- The lower half of a small battery console on an exercise machine. Datum: the centre of its underside; x across, y up its slope, heights from the underside.
- Below: a steel plate, 88 mm wide and reaching from y = -30 to 4, with two M5 screws at (±34, -12) and a 16 mm cable hole at (0, -12).
- Above: a lid, 130 x 84 mm, meets it at 10 mm. In the middle of its upper edge is a notch 7 mm deep, 76 mm wide at the edge and 64 mm at the bottom. Four 2.9 mm screws go up into the lid at x = ±54, y = -28 and 24.
- A Ø8 wire rest is clamped between the halves, centred on the joint, at x = ±54 from y = 14 upwards. The two case screws at y = 24 pass through 3.2 mm holes in the wire.
- Cell holder: 53 x 24.6 mm, centred at (0, 16), hanging to 2.5 mm above the underside. Cells are changed from below through a 76 x 29 x 2 mm door with two 2.9 mm screws at x = ±32.5.
- Sound from inside must be heard.
- 20,000 a year.

An ABS moulding with 2 mm walls gives the shape, the bosses and the openings in one shot. Everything is laid out to open along one pull, up and down, so the mould needs no slides.

The joint runs through the middle of the wire rest. Each half then has a half-round seat that is open at the edge, and the case screws clamp the wire.

The console is taken off and refitted, so the M5 screws get heat-set metal inserts, in bosses 11 mm across and 8 mm high.

Round the cell opening the floor is 4 mm thick. That leaves room for a 2 mm recess, in which the door lies flush, with a ledge behind it. The opening itself clears the holder by about 1 mm at each end.

The door starts at y = 1.5. A plate that reaches to y = 4 catches the door's lower 2.5 mm between plate and ledge, and the cells can't be changed while the console is on its plate. Moved up clear of such a plate, the door would end at y = 33 and break into the notch, whose edge lies at y = 32.7 on the underside. So the plate's designer is asked to end the plate at y = 1. That clears the door by 0.5 mm and leaves 5 mm of steel above the cable hole, and the tray needs no change for it.

The case screws' heads are sunk 3 mm. Five 12 x 2 mm slots at one side let sound out. The lower edge is drawn in by 2.3 mm to look slim.

The model, in CadQuery:

```python
"""Console tray."""

import math
import cadquery as cq

SIDES = (-1, 1)  # left, right
REST_ROD = (8, 0)
CONSOLE_HALF = (65, 42)
SEAM = 10
SHELL = 2
MOUNT_X = 34
MOUNT_Y = -12
REST_X = 54
CASE_SCREWS = [(s * REST_X, y) for s in SIDES for y in (-28, 24)]
CELL_Y = 16
DOOR = (76, 29)
DOOR_SCREW = 32.5
HOLDER = (53, 24.6, 13)


def inset(points, by):
    """The corners of an anticlockwise polygon, moved in."""
    points = [cq.Vector(*p[:2]) for p in points]
    along = [(b - a).normalized() for a, b in zip(points, points[1:] + points[:1])]
    normals = [cq.Vector(-d.y, d.x) for d in along]
    return [p + (m + n) * (by / (1 + m.dot(n))) for p, m, n in zip(points, normals[-1:] + normals, normals)]


def outline(corners, by=0):
    """The face inside anticlockwise corners (x, y, radius), moved in."""
    points = inset(corners, by)
    face = cq.Face.makeFromWires(cq.Wire.makePolygon(points, close=True))
    for a, p, b, corner in zip(points[-1:] + points, points, points[1:] + points[:1], corners):
        if corner[2]:
            radius = corner[2] - by if (p - a).cross(b - p).z > 0 else corner[2] + by
            vertex = min(face.Vertices(), key=lambda v: (v.Center() - p).Length)
            face = face.fillet2D(max(radius, 0.5), [vertex])
    return face


def oblong(x0, y0, x1, y1, radius):
    return [(x0, y0, radius), (x1, y0, radius), (x1, y1, radius), (x0, y1, radius)]


def tier(corners, levels, wall=0):
    """A drafted body through levels (inset, height); with a wall, the room inside it."""
    if wall:
        inner = inset([(999, levels[0][1]), (999, levels[-1][1]), *levels[::-1]], wall)[:1:-1]
        levels = [(inner[0].x, levels[0][1] - 1), *[(p.x, p.y) for p in inner[1:]]]
    wires = [outline(corners, by).outerWire().translate(cq.Vector(0, 0, z)) for by, z in levels]
    return cq.Workplane(obj=cq.Solid.makeLoft(wires, True))


def peg(at, d, start, end, draft=1):
    """A drafted boss or core pin, d across at its tip (the end)."""
    root = d / 2 + abs(end - start) * math.tan(math.radians(draft))
    return (
        cq.Workplane("XZ", origin=(at[0], at[1], 0))
        .polyline([(0, start), (root, start), (d / 2, end), (0, end)])
        .close()
        .revolve(360, (0, 0), (0, 1))
    )


CONSOLE_PLAN = [(-CONSOLE_HALF[0], -CONSOLE_HALF[1], 14), (CONSOLE_HALF[0], -CONSOLE_HALF[1], 14), (*CONSOLE_HALF, 14), (38, CONSOLE_HALF[1], 6), (32, 35, 4),
                (-32, 35, 4), (-38, CONSOLE_HALF[1], 6), (-CONSOLE_HALF[0], CONSOLE_HALF[1], 14)]
TRAY_LEVELS = [(0, 0), (0.3, SEAM - 2), (2.3, SEAM)]


def tray_body(wall=0):
    return tier(CONSOLE_PLAN, TRAY_LEVELS, wall).mirror("XY").translate((0, 0, SEAM))


def rest_seats():
    return (
        cq.Workplane("XZ", origin=(0, 12, SEAM))
        .pushPoints([(s * REST_X, 0) for s in SIDES])
        .circle(REST_ROD[0] / 2)
        .extrude(-40)
    )


def recess(width, height, depth, radius):
    """A round-cornered pocket around the cell."""
    return (
        cq.Workplane("XY", origin=(0, CELL_Y, 0))
        .box(width, height, depth, centered=(True, True, False))
        .edges("|Z")
        .fillet(radius)
    )


def tray_form():
    form = (
        tray_body()
        .cut(recess(DOOR[0] + 0.4, DOOR[1] + 0.4, SHELL, 3.2))
        .cut(recess(HOLDER[0] + 2, HOLDER[1] + 1.4, 2 * SHELL, 1))
        .cut(cq.Workplane("XY", origin=(0, MOUNT_Y, 0)).circle(8).extrude(SHELL))
    )
    slots = cq.Workplane("XY", origin=(52, 0, 0)).rarray(1, 4.5, 1, 5).slot2D(12, 2).extrude(SHELL)  # sound slots
    form = form.cut(slots)
    for s in SIDES:
        form = form.cut(peg((s * MOUNT_X, MOUNT_Y), 5.88, 0, 8, 0.55))
        form = form.cut(peg((s * DOOR_SCREW, CELL_Y), 2.2, 0, 9, 0.55))
    for at in CASE_SCREWS:
        form = form.cut(peg(at, 6, 0, 3)).cut(peg(at, 3.2, 0, SEAM))
    return form


room = tray_body(SHELL).cut(
    tier(oblong(-40.5, CELL_Y - DOOR[1] / 2 - 2.5, 40.5, 36, 0), [(0, 1), (0.1, 2 * SHELL)])
)
for s in SIDES:
    room = room.cut(peg((s * MOUNT_X, MOUNT_Y), 11, 1, 8)).cut(peg((s * DOOR_SCREW, CELL_Y), 6, 1, 9))
for at in CASE_SCREWS:
    room = room.cut(peg(at, 9.5, 1, 5)).cut(peg(at, 7, 1, SEAM + 1))

tray = tray_form().cut(room).cut(rest_seats())

result = tray
```
